Please design the housing for a direct-drive motor that turns a camera turret. Two go in each robot, 100 a year. z = 0 is the mounting face and the motor lies on the minus side.

- **Mounting:** a wall with a hole of 50.2 or 50.3 mm, and four M3 screws on a 60 mm circle, at 45° to the x and y axes.
- **Stator:** 53.96 mm outside, 32 mm long, front face at z −11, glued in. Its windings stand out another 3 mm at each end, within a 52 mm circle.
- **Rotor:** 40 mm, running in the stator's 40.6 mm bore.
- **Front bearing:** 25 × 37 × 7 mm, from z −5.5 to 1.5, fitted from the rear and glued. A 28.5 mm shaft neck passes out in front.
- **Rear:** an end shield with a 53.96 mm spigot closes it at z −51, with four M3 screws at the same angles on the same 60 mm circle.

Torque is 1.2 N m, with 3 N m peaks. There is no fan.

The air gap is only 0.3 mm a side, so the bearing seat and stator bore must share one axis. Both open toward the rear, and I bore them in one chucking. The material is 6061-T6, which machines well and carries heat away from the stator.

The housing's bore for the stator is 54 mm, which leaves 0.04 mm for its glue and lets the end shield's spigot slide in. A 0.7 mm step at z −11 stops the stator. Beyond it the bore is 52.6 mm, which clears the windings, and the front wall begins 1 mm past them. A 1.5 mm lip with a 34 mm opening holds the bearing and lets the shaft's neck through. The seat is 0.03 mm over the bearing, to leave room for retaining compound.

The outside is 66 mm. That leaves a 6 mm wall round the stator, with 1.5 mm on each side of the M3 threads. A 50 mm pilot, 3 mm high, centres the housing in its wall.

Twelve flutes, 1.5 mm deep, take off 12 g. They hardly help cooling: each adds 0.6 mm to the 207 mm round the outside, 3.5% in all, so they may be left out to save milling. They are spaced so that the screws fall between them. Flutes and threads follow on the mill.

The part in build123d (millimetres):

```python
"""Gimbal housing."""

from math import cos, dist, radians, sin
from build123d import *

PITCH = {2: 0.4, 3: 0.5, 4: 0.7, 5: 0.8}
LEAD_IN = 0.4
GLUE_GAP = 0.03
BEARINGS = {"108": (8, 22, 7, 12.6), "6802": (15, 24, 5, 17.9), "6805": (25, 37, 7, 28.8)}  # bore, outside, width, inner ring
CAN_D, CAN_L, CAN_PILOT, CAN_PILOT_L, CAN_PCD, CAN_THREAD = 66, 51, 50, 3, 60, 11
FLUTES, FLUTE_R, FLUTE_DEPTH = 12, 5.5, 1.5
STATOR_D = 54
STATOR_Z = -11
LIP_D = 34
LIP_T = 1.5
CAN_WALL = -7


def outline(corners, plane=Plane.XY):
    """A closed outline through corners (x, y) or (x, y, radius)."""
    with BuildSketch(plane) as sketch:
        Polygon(*[c[:2] for c in corners], align=None)
        for radius in sorted({c[2] for c in corners if len(c) > 2}):
            spots = [c[:2] for c in corners if c[2:] == (radius,)]
            fillet([v for v in sketch.vertices() if min(dist(s, (v.X, v.Y)) for s in spots) < 1e-6], radius)
    return sketch.sketch


def chamfered(corners):
    """A turned profile (r, z), in which a third number breaks that corner."""
    points = []
    for before, corner, after in zip(corners[-1:] + corners[:-1], corners, corners[1:] + corners[:1]):
        if len(corner) == 2:
            points.append(corner)
            continue
        for other in (before, after):
            share = corner[2] / dist(corner[:2], other[:2])
            points.append(tuple(a + (b - a) * share for a, b in zip(corner[:2], other[:2])))
    return points


def section(corners):
    """The half section of a round piece about z."""
    return outline(chamfered(corners), Plane.XZ)


def along(point, way, across=None):
    """The place at a point whose z points that way."""
    return Plane(origin=point, x_dir=across, z_dir=way).location


def on_circle(diameter, count=4, start=45):
    return [(diameter / 2 * cos(radians(start + k * 360 / count)), diameter / 2 * sin(radians(start + k * 360 / count))) for k in range(count)]


class TappedHole(BasePartObject):
    """A metric thread down from z = 0, with its tap drill three pitches deeper."""

    def __init__(self, d, depth):
        core, floor = (d - PITCH[d]) / 2, -depth - 3 * PITCH[d]
        face = Face(Wire.make_polygon([(0, 0, 0), (d / 2, 0, 0), (d / 2, 0, -depth), (core, 0, -depth), (core, 0, floor), (0, 0, floor - 0.6 * core)]))
        super().__init__(Solid.revolve(face, 360, Axis.Z), mode=Mode.SUBTRACT)


class BlindHole(BasePartObject):
    """A flat-bottomed hole down from z = 0."""

    def __init__(self, d, depth):
        super().__init__(Solid.make_cylinder(d / 2, depth, Plane.XY.offset(-depth)), mode=Mode.SUBTRACT)


SEAT_R = BEARINGS["6805"][1] / 2
HOUSING_PROFILE = [(LIP_D / 2, CAN_PILOT_L), (CAN_PILOT / 2, CAN_PILOT_L, LEAD_IN), (CAN_PILOT / 2, 0), (CAN_D / 2, 0, LEAD_IN), (CAN_D / 2, -CAN_L, LEAD_IN),
                   (STATOR_D / 2, -CAN_L, LEAD_IN), (STATOR_D / 2, STATOR_Z), (STATOR_D / 2 - 0.7, STATOR_Z), (STATOR_D / 2 - 0.7, CAN_WALL),
                   (SEAT_R + GLUE_GAP / 2, CAN_WALL, LEAD_IN), (SEAT_R + GLUE_GAP / 2, CAN_PILOT_L - LIP_T), (LIP_D / 2, CAN_PILOT_L - LIP_T)]
FLUTE_CIRCLE = CAN_D / 2 + FLUTE_R - FLUTE_DEPTH

with BuildPart() as part:
    revolve(section(HOUSING_PROFILE), Axis.Z)
    with PolarLocations(FLUTE_CIRCLE, FLUTES):  # flutes between the screws
        BlindHole(2 * FLUTE_R, CAN_L)
    with Locations(*[along((x, y, z), (0, 0, way)) for x, y in on_circle(CAN_PCD) for z, way in ((0, 1), (-CAN_L, -1))]):
        TappedHole(3, CAN_THREAD)

result = part.part
```
